The roof of the robot's torso needs a lid between its two side covers. Measure from the hip axis, x forward and z up.

The side covers end at y ±54, the rear cover at x = -85. In front, the face cover's edge crosses the roof near x = 115 and leans forward as it rises. The frame's top plate lies below, with its upper face at z = 204.5 and M3 threads at x = -62 and 70, y ±38. The roof line is z = 215.5, and it bends down from about x = 107.

Two flat Wi-Fi antennas, 40 × 10, stick to the underside at x = -24, y ±22, and must transmit through it. Payloads rest on rails that stand 10 mm higher, so the lid sees only hands. It must come off alone. 1,000 a year.

The antennas rule out metal, so the lid is moulded in PC-ABS. With no payload on it, a plain 2.4 mm skin is enough.

It is 107.2 mm wide and leaves 0.4 mm to the side and rear covers and 0.3 mm to the face cover, so it lifts straight off without disturbing them. Its front end follows the roof's bend and the slant of the face cover's edge.

Four round bosses reach 8.6 mm down to the top plate. They carry the screws' clamping force past the thin skin and set the roof's height. They widen toward the skin, so that they leave the mould. The M3 screws are countersunk, which keeps the roof flat under whatever is carried on the rails. Between the bosses the underside is smooth, and the antennas bond directly to it.

CAD program (build123d, mm):

```python
"""Top cover."""

import math
from collections import namedtuple
from build123d import *

DRAFT = math.tan(math.radians(1.5))  # the bosses' sides lean so much
SEAM = 0.3  # between covers
PITCHES = {2.5: 0.45, 3: 0.5, 4: 0.7, 5: 0.8, 16: 1}
CLEARANCE = {2.5: 2.9, 3: 3.4, 4: 4.5, 5: 5.5}
HEAD_ROOM = {2.5: 5, 3: 6, 4: 7.5, 5: 9}
COVER_WALL = 2.4
NOSE = 161.5
TAIL = -96
ROOF = 215.5
BELLY = -72
BROW_Z, BROW_X, CHIN_Z, CHIN_X = 145, 115, -37.5, 127  # where the two slopes leave the front, and where they end
SPLIT_Y = 54  # side covers meet top, belly and rear cover here
SEAM_TOP, SEAM_SHOULDER, SEAM_WAIST, SEAM_CHIN = (114, 78, 212), (44, 99, 119), (61, 95, 0), (160, 59, -37)
FRAME_T = 8
FRAME_X = (-85, 96)
FRAME_Z = (-62, 212)
DECKS = {"Top plate": 196.5, "Shelf": 104, "Floor plate": FRAME_Z[0]}  # their undersides
LID_SCREWS = [(x, y) for x in (-62, 70) for y in (-38, 38)]  # of top and belly cover
X, Y, Z = Vector(1, 0, 0), Vector(0, 1, 0), Vector(0, 0, 1)


def facing(at, way):
    """The place at a point whose z points that way."""
    return Plane(origin=at, z_dir=way).location


def across(axis, at):
    """The sketch plane across "x", "y" or "z" at that coordinate; its u and v are the two other axes in order."""
    return {"x": Plane.YZ.offset(at), "y": Plane.XZ.offset(-at), "z": Plane.XY.offset(at)}[axis]


def outline(points):
    """A face from its corners (u, v); (u, v, r) is rounded, and ("arc", u, v) bends that side through a point."""
    edges, corners = [], [k for k, p in enumerate(points) if p[0] != "arc"]
    for k, after in zip(corners, corners[1:] + corners[:1]):
        via = points[(k + 1) % len(points)]
        ends = points[k][:2], points[after][:2]
        edges.append(Edge.make_three_point_arc(ends[0], via[1:], ends[1]) if via[0] == "arc" else Edge.make_line(*ends))
    face = Face(Wire(edges))
    for u, v, r in (p for p in points if p[0] != "arc" and len(p) == 3):
        face = face.fillet_2d(r, [face.vertices().sort_by_distance((u, v, 0))[0]])
    return face


def inset(face, by):
    """The same outline, that much further in."""
    return Face(face.outer_wire().offset_2d(-by, kind=Kind.INTERSECTION)) if by else face


def prism(face, axis, start, end):
    """A face drawn out along an axis."""
    return Solid.extrude(across(axis, start) * face, {"x": X, "y": Y, "z": Z}[axis] * (end - start))


def tapered(first, last, axis, start, end):
    """A drafted prism: straight from one outline to another with as many sides."""
    return Solid.make_loft([(across(axis, at) * face).outer_wire() for face, at in ((first, start), (last, end))], ruled=True)


def turned(profile, at=(0, 0, 0), way=Z):
    """A profile of (radius, height) turned about an axis."""
    return Solid.revolve(Plane.XZ * outline(profile), 360, Axis.Z).moved(facing(at, way))


def rod(diameter, at, way, length, taper=0.0):
    """A round post from a point; with taper, its radius shrinks by so much a millimetre."""
    plane = Plane(origin=at, z_dir=way)
    return Solid.make_cone(diameter / 2, diameter / 2 - taper * length, length, plane) if taper else Solid.make_cylinder(diameter / 2, length, plane)


def less(body, *cutters):
    return Compound(body.cut(*cutters).solids())


def common(body, *others):
    """What bodies share."""
    for other in others:
        body = Compound([s for part in body.solids() for s in (part.intersect(other) or Compound([])).solids()])
    return body


def rectangle(u, v, r=0.0):
    return outline([(a, b, r) if r else (a, b) for a, b in ((u[0], v[0]), (u[1], v[0]), (u[1], v[1]), (u[0], v[1]))])


def drafted(face, axis, start, end, slope=DRAFT):
    """A prism that narrows from its first end, to leave a mould."""
    return tapered(face, inset(face, slope * abs(end - start)), axis, start, end)


Hole = namedtuple("Hole", "at way d depth tap through bore sink ream point", defaults=(False, True, None, 0, False, 0.18))


def drilled(points, way, d, depth, **more):
    return [Hole(Vector(p), Vector(way), d, depth, **more) for p in points]


def for_screw(points, way, m, depth, head=0, sunk=False):
    """Clearance holes, with the head let in so deep or countersunk."""
    return drilled(points, way, CLEARANCE[m], depth, bore=(HEAD_ROOM[m], head) if head else None, sink=2.24 * m if sunk else 0)


def cutters(holes, above=0.6):
    """What the drills, taps and counterbores take away."""
    bodies = []
    for h in holes:
        r, core = h.d / 2, (h.d - PITCHES[h.d] * h.tap) / 2 if h.tap else h.d / 2
        mouth = [(r, -above)]
        if h.bore:
            mouth = [(h.bore[0] / 2, -above), (h.bore[0] / 2, h.bore[1]), (r, h.bore[1])]
        elif h.sink:
            mouth = [(h.sink / 2 + above, -above), (r, h.sink / 2 - r)]
        end = [(r, h.depth + 0.6), (0, h.depth + 0.6)]
        if not h.through:
            full = h.depth + (2 * PITCHES[h.d] if h.tap else 0)
            end = [(r, h.depth), *([(core, h.depth), (core, full)] if h.tap else []), (0, full + 2 * h.point * core)]
        bodies.append(turned([(0, -above), *mouth, *end], h.at, h.way))
    return bodies


def side_view(wall=0.0):
    """The torso seen from the side."""
    slope = (BROW_Z - ROOF) / (NOSE - BROW_X)
    return inset(outline([(TAIL, BELLY, 12), (CHIN_X, BELLY, 10), (NOSE + 8, CHIN_Z + 8), (NOSE + 8, BROW_Z + 8 * slope), (BROW_X, ROOF, 14), (TAIL, ROOF, 12)]), wall)


def seam_lines(y=None, grow=0.0):
    """Corners (x, z) of the opening that the front cover fills; at a given y, those of the bevel round it."""
    marks, bevels, lines = (SEAM_TOP, SEAM_SHOULDER, SEAM_WAIST, SEAM_CHIN), (1.1, 0.9, 0.5), []
    for a, b, bevel in zip(marks, marks[1:], bevels):
        out = Vector(b[2] - a[2], a[0] - b[0]).normalized()
        lines.append([Vector(p[0], p[2]) + out * (grow if y is None else bevel * (y - p[1]) + grow * math.hypot(1, bevel)) for p in (a, b)])
    lines = [[Vector(300, 240), Vector(0, 240)], *lines, [Vector(260, -200), Vector(260, 0)]]
    corners = []
    for (a, b), (c, d) in zip(lines, lines[1:] + lines[:1]):
        p = a + (b - a) * ((c - a).cross(d - c).Z / (b - a).cross(d - c).Z)
        corners.append((p.X, p.Y))
    return corners


def opening(grow=0.0, y=None):
    top, shoulder, waist, *rest = seam_lines(y, grow)
    r = 24 + grow + (0 if y is None else 0.45 * (y - SEAM_SHOULDER[1]))
    return outline([top, (*shoulder, r), (*waist, r), *rest])


def level(points, z):
    return [(x, y, z) for x, y in points]


def moulded(outside, core, holes=(), slides=()):
    """A moulding: what its cavity forms, less its core and slides, and the holes that are drilled afterwards."""
    with BuildPart() as piece:
        add(outside, clean=False)
        for tool in (core, *slides):
            add(tool, mode=Mode.SUBTRACT, clean=False)
        if holes:
            add(cutters(holes), mode=Mode.SUBTRACT, clean=False)
    return piece.part


def lid_holes(top):
    return for_screw(level(LID_SCREWS, ROOF - 0.2 if top else BELLY + 0.2), -Z if top else Z, 3, 11, sunk=True)


def top_cover_moulding():
    """The strip of the roof between the side covers."""
    band = drafted(rectangle((FRAME_X[0] + SEAM, NOSE + 5), (SEAM - SPLIT_Y, SPLIT_Y - SEAM)), "z", ROOF - 12, ROOF + 1, 0.01)
    room = less(prism(side_view(COVER_WALL), "y", -100, 100), *(rod(7, p, Z, 14, -DRAFT) for p in level(LID_SCREWS, DECKS["Top plate"] + FRAME_T)))
    return less(common(prism(side_view(), "y", -70, 70), band), prism(opening(SEAM), "y", -70, 70), *cutters(lid_holes(True))), room


result = moulded(*top_cover_moulding())
```
